- Carries the moving jaw of a bench vise and covers its screw. 3,000 a year.
- Datum: the end in the jaw.
- Jaw: 55 mm socket, 70 mm deep, from 2 to 72 mm behind the gripping face; the 14 mm at its mouth, up to 16 mm behind that face, are relieved to 55.3 mm. The joint is permanent. An 8 mm pin stands in the socket's underside, 54 mm from the datum, its tip 23.8 mm from the axis.
- Vise body: 55 mm bore, 142 mm long. Its front edge is at 73 mm with the jaws shut and at 238 mm fully open. Behind it the room ends at 319 mm.
- Key: 12 x 8 x 180 mm, fixed underneath, in line with the pin. It runs in a 12.1 mm keyway whose floor is 31.9 mm from the axis.
- Inside: a fixed tube, 35 mm across at most.
- Bending: 1,480 N m from the grip.
- Runs greased, with fine filings about.

A tube takes the bending and leaves room for what is inside. I choose heavy C45 tube, 38 mm inside, which clears the inner tube by at least 1.5 mm all round. At 317 mm it ends 2 mm short of the room's end when shut, and keeps 79 mm in the bore when open.

The running diameter is 54.92 mm, for 0.08 mm of play. The first 56 mm are 55.06 mm, for the press fit. Both are ground in one holding, so they stay in line. Chamfered ends lead it in.

Key seat and guide slot are milled in one set-up, which puts jaw and key upright together. Both have their floor 23.5 mm from the axis. The key seat leaves 4.5 mm of wall, with two 4 mm holes for spring pins. At the weakest section, through one of those holes, 1,480 N m gives about 136 MPa, well within C45.

The model, in CadQuery:

```python
"""Slide."""

import cadquery as cq

SOCKET_DEPTH = 72
MOUTH_DEPTH = 16
GUIDE_PIN_D = 8
GUIDE_PIN_DEPTH = 18
GUIDE_SLOT_W, GUIDE_SLOT_L = GUIDE_PIN_D + 0.03, SOCKET_DEPTH - GUIDE_PIN_DEPTH + 1
BORE_D, SLIDE_PLAY, PRESS = 55, 0.08, 0.06
SLIDE_ID, SLIDE_L, LEAD_IN, LEAD_IN_DROP = 38, 317, 2, 0.7  # shut, the slide ends 2 short of the tail's wall
KEY_W, KEY_H, KEY_L, KEY_X, KEY_FLOOR = 12, 8, 180, 197, 23.5
KEY_PIN_D = 4
KEY_PIN_X = 70
PRESS_L = SOCKET_DEPTH - MOUTH_DEPTH

run, seat, bore = (BORE_D - SLIDE_PLAY) / 2, (BORE_D + PRESS) / 2, SLIDE_ID / 2

slide = (
    cq.Workplane("XZ")
    .polyline([
        (0, bore), (0, seat - LEAD_IN_DROP), (LEAD_IN, seat), (PRESS_L, seat), (PRESS_L, run),
        (SLIDE_L - LEAD_IN, run), (SLIDE_L, run - LEAD_IN_DROP), (SLIDE_L, bore),
    ])
    .close()
    .revolve(360, (0, 0, 0), (1, 0, 0))
)

key_slot = (
    cq.Workplane("XY", origin=(KEY_X, 0, -KEY_FLOOR))
    .slot2D(KEY_L + KEY_W, KEY_W)
    .extrude(-KEY_H)
)
guide_slot = (
    cq.Workplane("XY", origin=(0, 0, -KEY_FLOOR))
    .slot2D(2 * GUIDE_SLOT_L + GUIDE_SLOT_W, GUIDE_SLOT_W)
    .extrude(-KEY_H)
)
key_pins = (
    cq.Workplane("XY")
    .pushPoints([(KEY_X - KEY_PIN_X, 0), (KEY_X + KEY_PIN_X, 0)])
    .circle(KEY_PIN_D / 2)
    .extrude(-BORE_D)
)

result = slide.cut(key_slot).cut(guide_slot).cut(key_pins)
```
